- Sleeve that passes a hand knob's turning from a chain to a mitre gear, in the balance adjustment of a medical arm.
- Turns on a hardened pin of 11.98 mm, between walls 43.8 apart. Datum: midway between them. The pin swings with the arm, by up to 65 degrees at each lift, while the sleeve stands still.
- Chain: 03C, pitch 4.7625, its line 18.4 to the right. The driving sprocket has 16 teeth; ratio 1:1.
- Mitre gear: bought, bore 15, occupying 10.95 to 20.95 to the left. It must not creep or slip.
- Torque 0.9 Nm; 27 turns from end to end, a few times a week at most.
- Greased at assembly, no later access. 400 needed a year.

It turns slowly and seldom. The pin swings in it far more often, but then the chain carries only the drag of the idle knob. So it needs no separate bushes: phosphor bronze can run straight on the hardened pin. The bore is 12.03 mm and bears over 30 mm of length.

At 0.9 Nm the chain pulls with only 0.9 / 0.0122 = 74 N. Bronze teeth are strong enough for that, and I cut the 16-tooth sprocket from the same piece. It saves a part and a joint in a narrow space.

At the other end a knurled seat of 15.04 mm grips the gear. A 17 mm shoulder stops it at 10.95 mm, which sets the gear's mesh. Pressing the gear on squeezes the sleeve, so the bore is opened to 12.3 mm beneath it and can't pinch the pin.

The sleeve is 43.5 mm long, which leaves 0.15 mm at each wall and keeps the chain in line. It is turned in two chuckings, then the teeth are milled.

The model, in FreeCAD:

```python
"""Countershaft. Turns on the hardened pin, with a sprocket at one end and a knurled seat for a mitre gear at the other; under the gear, its bore is relieved. Drawn along z, which points left, from midway between the walls."""

import math
import FreeCAD as App
import Part
from FreeCAD import Vector

block_half = 31.9
cheek_t = 10
slot_half = block_half - cheek_t
chain_pitch = 4.7625
chain_y = -18.4
sprocket_teeth = 16
sprocket_tip = 13.3
sprocket_t = 2.1
sprocket_radius = chain_pitch / 2 / math.sin(math.pi / sprocket_teeth)

origin, z_axis = Vector(0, 0, 0), Vector(0, 0, 1)


def broken(corners):
    """A polygon of (r, z) corners; a corner's third number is its chamfer."""
    points = []
    for before, (r, z, *size), after in zip(corners[-1:] + corners[:-1], corners, corners[1:] + corners[:1]):
        here = Vector(r, 0, z)
        if size:
            for p in (before, after):
                points.append(here + (Vector(p[0], 0, p[1]) - here).normalize() * size[0])
        else:
            points.append(here)
    return Part.Face(Part.makePolygon(points + points[:1]))


def turned(section):
    """Revolves a half section (r, z) about z."""
    return section.revolve(origin, z_axis, 360)


def sprocket_gaps():
    """For bush chain 03C, with a tooth on +x."""
    angle = math.radians(28)
    apex, flank = sprocket_radius - 1.3 / math.sin(angle), math.tan(angle)
    z = -slot_half
    root_x, root_y = sprocket_radius - 1.3 * math.sin(angle), 1.3 * math.cos(angle)
    low, high = Vector(root_x, -root_y, z), Vector(root_x, root_y, z)
    root = Part.Arc(low, Vector(sprocket_radius - 1.3, 0, z), high).toShape()
    sides = Part.makePolygon([high, Vector(apex + 4.2, 4.2 * flank, z), Vector(apex + 4.2, -4.2 * flank, z), low])
    gap = Part.Face(Part.Wire([root] + sides.Edges)).extrude(Vector(0, 0, 2 * slot_half))
    return [gap.rotated(origin, z_axis, (i + 0.5) * 360 / sprocket_teeth) for i in range(sprocket_teeth)]


def countershaft_section():
    half, near, far = slot_half - 0.15, chain_y - sprocket_t / 2, chain_y + sprocket_t / 2
    return broken([(6.015, -half, 0.3), (8.5, -half, 0.4), (8.5, near), (sprocket_tip, near), (sprocket_tip, far), (8.5, far), (8.5, 10.95), (7.52, 10.95), (7.52, half, 0.4), (6.15, half, 0.3), (6.15, 9), (6.015, 8.5)])


# The seam of the revolution lies in a gap, which keeps every tooth tip in one face
sleeve = turned(countershaft_section()).rotated(origin, z_axis, 180 / sprocket_teeth)
sleeve = sleeve.cut(sprocket_gaps())

result = sleeve
Part.show(result)
```
